Inside a rubber suction cup, 85 mm across its thick part, a stiff insert has to keep the roof flat and pass the lifting force to a central connector. Rubber is moulded and bonded all round it and needs at least 2.5 mm at the rim; there is 5 mm of height.

Measured from the insert's top face, the connector comes in from above with a knurled spigot of 10.08 mm, and its 14 mm boss seats on that face. Its hollow end is then rolled outward into a 12 mm head with a 90 degree cone that must start 2.8 mm down. Vacuum loads the insert with 397 N spread over its face. A bad landing pushes up with 150 N at 40 mm from the centre. The whole cup should stay under 100 g, of which rubber and connector take 40 g. It may reach 150 °C. Make 5,000 a year.

The bad landing decides the thickness. The plate bends over the edge of the 14 mm boss with an arm of 33 mm. If only a strip as wide as the boss carries it, 4 mm gives 6 × 150 × 33 / (14 × 4²) = 133 MPa, under the 160 MPa at which 5052-H32 yields cold; hot strength is to be tested. At 3 mm it would be 236 MPa. In aluminium the disc weighs about 50 g; steel of the same size would be near 150 g.

I blank and pierce it from sheet, then ream the hole to 10 mm so the spigot bites. The countersink is gauged from the top face, so the rivet's grip stays 2.8 mm whatever the sheet's tolerance; it opens to 12.4 mm at the underside. A 0.3 mm lead-in on top guides the spigot. The diameter is 78 mm, which leaves over 3 mm of rubber at the rim. Anodising gives the primer a key.

The model, in CadQuery:

```python
"""Support disc. Blanked plate that keeps the roof flat and carries the load to the connector.

Heights count from the underside; the top face is at DISC_T.
"""

import cadquery as cq

DISC_D = 78
DISC_T = 4  # as rolled, +-0.15
DISC_HOLE_D = 10  # reamed H7
LEAD_IN = 0.3  # on the hole's mouth
GRIP = 2.8  # +-0.05 from the top face down to the 90 degree countersink
COUNTERSINK_H = DISC_T - GRIP
COUNTERSINK_D = DISC_HOLE_D + 2 * COUNTERSINK_H

disc = cq.Workplane("XY").circle(DISC_D / 2).extrude(DISC_T)
# Rivet hole, countersunk from below, with a lead-in above
disc = disc.faces("<Z").workplane(origin=(0, 0, 0)).cskHole(DISC_HOLE_D, COUNTERSINK_D, 90)
disc = disc.faces(">Z").edges(cq.selectors.RadiusNthSelector(0)).chamfer(LEAD_IN)

result = disc
```
